- Covers the lower side of a mobile robot, beside a drive wheel, and closes the wheel's well.
- Datum: x outward from the chassis wall's outer face, y from the wheel's axle, z from the floor.
- The wall has M6 threads at y ±106, z 198. Between y ±90 it is open for the wheel. A deck lies above at z 213.
- The wheel's shaft end, 32 across, reaches x 27 at z 100.
- For |y| over 130, a deck edge stands out to x 5 at z 177 to 180.
- Corner covers start at y ±200. Their face is at x 61 from z 122 to 168, then slopes to x 41 at z 180. This cover continues their line.
- Chassis plates at y ±178 back the skirt against knocks. Their edges lean from x 36 at z 35 to x 44 at z 68; the rear one goes on up to z 176, inside the cover.
- Another cover hangs above, at x 58 to 61, down to z 208.
- A laser scanner looks along the side at z 195. A light strip 12 wide, 9 high and 390 long must lie below its view.
- Knocks from feet and trolleys; must come off for service.
- 400 a year.

Every surface here runs straight along the robot, so one folded profile does it. At 400 a year I rout 3 mm ABS sheet to shape and bend it hot over a form, which saves a mould. A laser would char the edges and give off hydrogen cyanide. A 4 mm cutter leaves a radius of 2 mm in the inner corners beside the upstand, which the program draws sharp. ABS takes knocks without denting.

The profile starts at z 32 and leans out to x 61 at z 122, which clears the shaft end. It follows the corners' line up to z 180 and turns in as a shelf. The light strip lies on this shelf, and its top at 189 stays 6 mm under the scanner's view.

At the wall the sheet turns up to z 212, 1 mm under the deck. This upstand closes the well and takes two M6 screws from outside. It is 250 long, so it spans the 180 mm opening and both threads. Beyond it the shelf is cut back to x 8, clear of the deck's edge.

The cover is 398 long, with a 1 mm gap to each corner. Its lower corners are cut off at a slant. The upstand is 4 mm too high to pass straight out under the upper cover: to take this cover off, draw it out 40 mm, lower it 5 mm and draw it clear.

The part in CadQuery (millimetres):

```python
"""Side cover. Skirt, band and floor of the scanner gap; its upstand closes the wheel well.
Here x runs from the robot's middle: the chassis wall's outer face, the brief's x 0, is at x 229."""

import cadquery as cq

BASE_W = 580
BASE_L = 800
CORNER_R = 100
CASTOR_Y = BASE_L / 2 - CORNER_R
BAND_Z, BAND_TOP = 122, 168  # the lower band of the covers
GAP_Z, GAP_TOP = 180, 213  # the scanners look out between the two decks
WALL = 3  # chassis sheet and covers
DECK_INSET = 20
LOWER_LEG = 100
SKIRT_X, SKIRT_Y, SKIRT_Z = 268, 183, 32
WAIST_X = 229
WAIST_KNEE_Y = 130
SKIRT_SCREW = (106, 198)  # y, z
CLEAR = {3: 3.4, 4: 4.5, 5: 5.5, 6: 6.6, 8: 9, 10: 11}
SIDES = (1, -1)  # right, left; or front, rear


def folded(points, t, half):
    """A folded sheet from y -half to half, whose outer face runs through points (x, z), with the metal on its left."""
    line = [cq.Vector(*p) for p in points]
    lefts = [cq.Vector(0, 0, 1).cross(b - a).normalized() for a, b in zip(line, line[1:])]
    near, far = [], []
    bends = {t: [], 2 * t: []}  # corners by radius: inside and outside of each bend
    for k, p in enumerate(line):
        a, b = lefts[max(k - 1, 0)], lefts[min(k, len(lefts) - 1)]
        q, turn = p + (a + b) * (t / (1 + a.dot(b))), a.cross(b).z
        near.append((p.x, p.y))
        far.append((q.x, q.y))
        if abs(turn) > 1e-9:
            inside, outside = (q, p) if turn > 0 else (p, q)
            bends[t].append(cq.Vector(inside.x, 0, inside.y))
            bends[2 * t].append(cq.Vector(outside.x, 0, outside.y))

    sheet = cq.Workplane("XZ").polyline(near + far[::-1]).close().extrude(half, both=True)
    for radius, corners in bends.items():
        sheet = (
            sheet.edges("|Y")
            .filter(lambda e: any((e.Center() - c).Length < 0.01 for c in corners))
            .fillet(radius)
        )
    return sheet


x, half, upstand = BASE_W / 2, CASTOR_Y - LOWER_LEG - 1, WAIST_X + WALL
cover = folded(
    [
        (SKIRT_X, SKIRT_Z),
        (x, BAND_Z),
        (x, BAND_TOP),
        (x - DECK_INSET, GAP_Z),
        (upstand, GAP_Z),
        (upstand, GAP_TOP - 1),
    ],
    WALL,
    half,
)

# the upstand and the floor's edge stop short of the waist's knees
for s in SIDES:
    y0, y1 = s * (WAIST_KNEE_Y - 5), s * half
    cover = cover.cut(
        cq.Workplane("YZ", origin=(WAIST_X - 1, 0, 0))
        .polyline([(y0, GAP_Z - WALL), (y1, GAP_Z - WALL), (y1, GAP_TOP), (y0, GAP_TOP)])
        .close()
        .extrude(upstand + WALL + 2 - (WAIST_X - 1))
    )

# the skirt's lower corners are cut off square to its leaning face
lean = cq.Plane(
    origin=(SKIRT_X, 0, SKIRT_Z),
    xDir=(0, 1, 0),
    normal=(BAND_Z - SKIRT_Z, 0, SKIRT_X - x),
)
for s in SIDES:
    cover = cover.cut(
        cq.Workplane(lean)
        .polyline([(s * SKIRT_Y, 0), (s * half, 0), (s * half, 80)])
        .close()
        .extrude(2 * WALL, both=True)
    )

# screw holes in the upstand
cover = cover.cut(
    cq.Workplane("YZ", origin=(WAIST_X, 0, 0))
    .pushPoints([(s * SKIRT_SCREW[0], SKIRT_SCREW[1]) for s in SIDES])
    .circle(CLEAR[6] / 2)
    .extrude(WALL)
)

result = cover
```
